Design the piece that grips the sliding tube of a fan's telescopic pole when the user tightens a collar nut. Heights are from the top face of the fixed seat.

- Sliding tube: 25 mm, chromed steel, through the middle.
- Seat: a flat ring, 30.2 mm inside and 35 mm outside, at height 0.
- Collar nut, when tight: a conical bore, 32.6 mm across at 8 mm and 27.2 mm at 18 mm. Below the cone it is 37 mm wide. It rises 4 mm a turn.
- Tight, the piece must hold 34 N along the tube without marking the chrome. Half a turn back must free the tube.
- It is adjusted a few times a week, dry, indoors.
- Yearly need: 300,000.

With friction of about 0.15 on chrome, holding 34 N takes 34 / 0.15 = 230 N of squeeze. The piece must therefore close easily and spring open again. Acetal does both, slides well and does not scratch chrome.

It is a ring 18 mm high with one slit right through. The slit is 3 mm wide at the foot, which would let the bore close by 3 / π, nearly 1 mm.

When closed, the outside matches the nut's cone over the top 10 mm. The gripping part of the bore is the top 7.5 mm, directly inside the cone, so the squeeze goes straight to the tube. Below that the bore opens slightly, which also helps it off the mould's core. The foot is 33.2 mm across when free and stands on the seat's ring.

Half a turn lifts the nut 2 mm, and the 15° cone turns that into 0.5 mm of radial freedom.

The sleeve can use that freedom only if it is moulded wider than the tube. With a gripping bore of 24.94 mm, 0.06 mm under the tube, it would go on rubbing lightly on the chrome. So every radius is moulded 0.2 mm larger than that bore and the nut's cone would give. The bore is 25.34 mm when free, and closing it on the tube takes 0.34 × π = 1.1 mm of the 3 mm slit. Opening again takes up 0.2 mm of the 0.5 mm that the nut gives.

The model, in OpenSCAD:

```openscad
// Split sleeve.

$fn = 96;

DRAFT = 0.6;
INNER_D = 25;
// the diameters are those of the nut's cone
SLEEVE_D = 32.6;
SLEEVE_TIP = 27.2;
SLEEVE_H = 18;
SLEEVE_CONE = 10;
SLEEVE_OPEN = 0.2;  // added to every radius, so that the free sleeve clears the tube
SLOPE = tan(DRAFT);
eps = 0.01;

grip = INNER_D / 2 - 0.03 + SLEEVE_OPEN;

// A drafted rib along X, t thick at its tip.
module rib(t, x0, x1, root, tip) {
    half = t / 2 + SLOPE * abs(tip - root);
    translate([x0, 0, 0])
        rotate([90, 0, 90])
            linear_extrude(x1 - x0)
                polygon([[-half, root], [half, root], [t / 2, tip], [-t / 2, tip]]);
}

module sleeve() {
    difference() {
        rotate_extrude()
            polygon([
                [grip + 0.2, 0],
                [SLEEVE_D / 2 + SLEEVE_OPEN + 0.1, 0],
                [SLEEVE_D / 2 + SLEEVE_OPEN, SLEEVE_H - SLEEVE_CONE],
                [SLEEVE_TIP / 2 + SLEEVE_OPEN, SLEEVE_H],
                [grip, SLEEVE_H],
                [grip, SLEEVE_H - 7.5]
            ]);
        rib(3, 0, SLEEVE_D, SLEEVE_H + eps, -eps);
    }
}

sleeve();
```
